Between a servo's first and second wheels sits this pinion. It turns freely on a fixed, greased 1.99 mm pin at up to 3,500 rpm and carries the first wheel.

Datum: the bush face it rests on, z up along the pin.

- Carried wheel: plastic, 1.5 mm thick, in the first 1.5 mm above the bush, with 28 mN m at stall. Pressing it on must not jam the pin.
- Driven wheel: brass, 48 teeth, module 0.3, 20 degrees, shifted in by 0.3 module, 9 mm away, z = 2.1 to 3.6 mm. It floats 0.1 mm either way.
- Ratio of this mesh: 4:1.
- Another gear on the same pin starts at z = 4.15 mm.
- No glue. 50,000 a year.

A 4:1 mesh with 48 teeth means 12 here. Unshifted, 12 teeth would be undercut; shifting them out by 0.3 module avoids it and matches the wheel.

The root circle is 3.03 mm and the bore 2.02, so only 0.5 mm of metal lies under the teeth. That, and teeth that meet four times as often as the wheel's, decide for quenched and tempered steel. The load itself is light: 28 mN m at 1.8 mm is 16 N, or some 105 MPa at the root.

The blank is turned, reamed and hobbed from end to end. Over the first 1.5 mm it is turned down from 4.38 to 3.9 mm, so the same teeth become a spline for the plastic wheel, with a shoulder to press against. The other 2.5 mm is the working face and covers the driven wheel through its float.

The bore leaves 0.03 mm on the pin, so it stays free if the press narrows it slightly.

The model, in build123d:

```python
"""Pinion 1."""

import math
from functools import cache
from build123d import *

LEAD_IN = 0.3
STAGES = [(0.22, 12, 64), (0.3, 12, 48), (0.3, 12, 48), (0.4, 13, 42)]
FACES = [1.5, 1.5, 2, 4]
SHIFT, PRESSURE_ANGLE = 0.3, 20  # pinions are shifted out, wheels in
BACKLASH = [0.04, 0.05, 0.05, 0.032]  # of each stage, half off either gear, for centres as moulded; least in the last stage, which the output feels most
GEAR_BORE = 2.02  # H7 from a stock reamer, greased: a pinion still runs free once its wheel is pressed on and has narrowed the bore
END_FLOAT = 0.2
FACE_GAP = 0.3  # left between faces that pass each other, with both at the worst end of their float
EDGE_BREAK = 0.1
PINION_L = {1: FACES[0] + FACES[1] + 2 * (END_FLOAT + FACE_GAP), 2: 4.8, 3: 6.4}
STUB_L = {1: FACES[0], 2: 2, 3: FACES[2]}  # the pinion's teeth, turned down, are the spline that carries its wheel
STUB_D = {1: 3.9, 2: 3.9, 3: 5.5}


def tip_radius(stage, wheel):
    module, pinion_teeth, wheel_teeth = STAGES[stage]
    return module * (wheel_teeth / 2 + 1 - SHIFT if wheel else pinion_teeth / 2 + 1 + SHIFT)


def polar(radius, degrees):
    return radius * math.cos(math.radians(degrees)), radius * math.sin(math.radians(degrees))


@cache
def gear_outline(stage, wheel):
    """Involute teeth of a stage's wheel or pinion, with a tooth on +X."""
    module, teeth, shift = STAGES[stage][0], STAGES[stage][1 + wheel], -SHIFT if wheel else SHIFT
    pressure = math.radians(PRESSURE_ANGLE)
    pitch, tip = module * teeth / 2, tip_radius(stage, wheel)
    base, root = pitch * math.cos(pressure), tip - 2.25 * module
    thickness = module * (math.pi / 2 + 2 * shift * math.tan(pressure)) - BACKLASH[stage] / 2

    def flank(radius):
        roll = math.acos(min(base / radius, 1))
        return polar(radius, math.degrees(thickness / (2 * pitch) + math.tan(pressure) - pressure - math.tan(roll) + roll))

    start = max(base, root - 0.02)
    with BuildSketch() as tooth:
        with BuildLine():
            Polyline((root - module, 0), flank(root - module), flank(start))
            ThreePointArc(flank(start), flank((start + tip) / 2), flank(tip))
            mirror(about=Plane.XZ)
            ThreePointArc(flank(tip), (tip, 0), (flank(tip)[0], -flank(tip)[1]))
        make_face()
    with BuildSketch() as outline:
        Circle(root)
        with PolarLocations(0, teeth):
            add(tooth.sketch)
    return outline.sketch


def turned(*profile):
    """A round body about Z from the (radius, height) corners of its half section."""
    with BuildPart() as body:
        with BuildSketch(Plane.XZ):
            Polygon(*profile, align=None)
        revolve(axis=Axis.Z)
    return body.part


def seat(diameter, depth, lead_in=LEAD_IN):
    """A round seat that runs up from z = 0, with a chamfer at its mouth."""
    return turned((0, 0), (diameter / 2 + lead_in, 0), (diameter / 2, lead_in), (diameter / 2, depth), (0, depth))


def pinion_profile(gear):
    """Half section of a pinion's blank, from its stub (z = 0) to its working end."""
    stub, tip, length = STUB_D[gear] / 2, tip_radius(gear, False), PINION_L[gear]
    return [(stub - 2 * EDGE_BREAK, 0), (stub, 2 * EDGE_BREAK), (stub, STUB_L[gear]), (tip, STUB_L[gear]), (tip, length - EDGE_BREAK), (tip - EDGE_BREAK, length)]


gear = 1

with BuildPart() as part:
    add(turned((0, 0), *pinion_profile(gear), (0, PINION_L[gear])))
    extrude(gear_outline(gear, False), PINION_L[gear], dir=(0, 0, 1), mode=Mode.INTERSECT)
    add(seat(GEAR_BORE, PINION_L[gear], EDGE_BREAK), mode=Mode.SUBTRACT)

result = part.part
```
